Four upright plates form the frame that carries a drone's cargo box. This part joins two of them at each inside corner.

Datum: the inside corner, at the end plate's lower edge.
- Both plates are 2 mm aluminium, at right angles. The end plate is 46 mm high; the side plate ends level with it on top and runs on below it.
- Each has two 3.4 mm holes, 9 mm from the corner, at heights of 12 and 36 mm.
- Screws go in from outside. Nobody can reach a nut inside once the box is in.
- Near the corner, a shelf inside comes within 16 mm of the side plate.
- Braking pulls the box forward with 50 N, which the corners share.
- One version must suit all four corners.
- 240 a year.

Stock angle already has the right shape, so the part is a sawn length of 15 × 15 × 3 mm in 6061-T6, drilled and tapped in one jig. Legs of 15 mm stay clear of the shelf.

Four M3 threads replace nuts. An M3 × 5 screw passes 2 mm of plate and fills the 3 mm leg exactly, so nothing sticks out inside. The load is small: 50 N over four corners is about 13 N each.

The piece is 44 mm long and reaches from 2 to 46 mm. That puts the holes evenly about its middle, 10 mm from either end. Turned end for end it is the same piece, so it fits every corner and can't be put in the wrong way up.

CAD program (CadQuery, mm):

```python
"""Corner angle."""

import cadquery as cq

CARRIER_H = 46
ANGLE_W, ANGLE_T, ANGLE_HOLE, ANGLE_ROWS = 15, 3, 9, (12, 36)

ANGLE_H = ANGLE_ROWS[0] + ANGLE_ROWS[1]
ANGLE_TAPS = [(ANGLE_HOLE, row) for row in ANGLE_ROWS]

angle = (
    cq.Workplane("XY")
    .workplane(offset=ANGLE_H - CARRIER_H)
    .polyline([
        (0, 0),
        (ANGLE_W, 0),
        (ANGLE_W, ANGLE_T),
        (ANGLE_T, ANGLE_T),
        (ANGLE_T, ANGLE_W),
        (0, ANGLE_W),
    ])
    .close()
    .extrude(2 * CARRIER_H - ANGLE_H)
)
angle = angle.cut(cq.Workplane("XZ").pushPoints(ANGLE_TAPS).circle(3 / 2).extrude(-ANGLE_T))
angle = angle.cut(cq.Workplane("YZ").pushPoints(ANGLE_TAPS).circle(3 / 2).extrude(ANGLE_T))

result = angle
```
